An electronics box on a welding carriage has a base with full-height front and rear walls, but is open at the top and at both sides. Outside it is 312 mm wide, 235 mm deep and 123 mm high. The front and rear walls are 304 mm wide and stop 4 mm short of each side. Low lips along the two sides hold M4 nuts 15 mm above the base's underside, 95 mm in front of and behind the middle. Close the openings against spatter, dust and fingers with one piece that comes off for service. The box stands on a bracket, so nothing may reach below its base. One of its two open sides faces the carriage's end wall, 19 mm away. Build rate: 20 a year.

Top and both sides are open, so a single U-shaped piece closes all three and lifts off upward. Front and rear walls stay with the box, and display and cables are not disturbed.

The cover is 2 mm DC01, cut by laser and bent twice. It is 316 mm wide outside, which is the box's 312 mm plus two walls. It is 235 mm deep, so it ends flush with the front and rear walls and covers their top edges. It misses their side edges: beside walls 304 mm wide, a slot 4 mm wide stays open at each of the four corners, over the full height, and lets in spatter and dust. The box's designer is asked to widen the front and rear walls from 304 to 310 mm above their bends, with the top corners rounded to 3 mm; that leaves 1 mm at each side, and 4 mm only beside the bends, which are 4 mm high. The sides are 125 mm high: 123 mm for the box and 2 mm for the top. They end level with the base and clear the bracket.

The outer side has two 4.5 mm holes, 15 mm above its lower edge and 95 mm either side of the middle. The M4 screws go in from the sides. Toward the carriage only 17 mm is left between cover and end wall, and the 18 mm short arm of a 2.5 mm hexagon key doesn't fit in, so with plain holes there the cover couldn't come off while the box is in place. On that side it has slots instead, 4.5 mm wide and open to the lower edge; the box's lip stands behind them and closes them. The two screws there have a nylon patch, go in before the box is mounted and stay one turn slack; only the outer two are undone to lift the cover. Two knobs of the wire feeder stand 2 mm over the cover's edge on the carriage's side, so once it is 60 mm up it is leaned outward a little to pass them. The top has no holes, so falling spatter finds no way in.

CAD program (FreeCAD, mm):

```python
"""Arc cover. Drawn lying on its top."""

import FreeCAD as App
import Part
from FreeCAD import Vector

ARC_BOX = (312, 235, 123)
ARC_T = 2
ARC_SCREW_Y = 95
CLEAR = {3: 3.4, 4: 4.5, 5: 5.5, 6: 6.6, 8: 9, 10: 11, 12: 13.5, 16: 17.5}
BOTH = (-1, 1)


def block(xs, ys, zs, r):
    """A block with its two lower edges along Y rounded."""
    box = Part.makeBox(xs[1] - xs[0], ys[1] - ys[0], zs[1] - zs[0], Vector(xs[0], ys[0], zs[0]))
    edges = [
        e for e in box.Edges
        if abs(e.CenterOfMass.z - zs[0]) < 1e-6 and e.BoundBox.XLength < 1e-3
    ]
    return box.makeFillet(r, edges)


def pan(w, h, t, height):
    """A sheet of w by h outside, with flanges of the given height left and right, bent up at an inside radius of t."""
    ys = (-h / 2, h / 2)
    outside = block((-w / 2, w / 2), ys, (0, height), 2 * t)
    inside = block((-w / 2 + t, w / 2 - t), ys, (t, height), t)
    return outside.cut(inside)


w, depth, h = ARC_BOX
p = pan(w + 2 * ARC_T, depth, ARC_T, h + ARC_T)

d = CLEAR[4]
screw_z = h + ARC_T - 15
cuts = []
for t in BOTH:
    y = t * ARC_SCREW_Y
    cuts.append(Part.makeCylinder(d / 2, ARC_T, Vector(w / 2, y, screw_z), Vector(1, 0, 0)))
    # Toward the carriage no key fits in: slots, open to the lower edge, lift off the slack screws
    cuts.append(Part.makeCylinder(d / 2, ARC_T, Vector(-w / 2 - ARC_T, y, screw_z), Vector(1, 0, 0)))
    cuts.append(Part.makeBox(ARC_T, d, 2 * 15, Vector(-w / 2 - ARC_T, y - d / 2, screw_z)))

for tool in cuts:
    p = p.cut(tool)

result = p.removeSplitter()
Part.show(result)
```
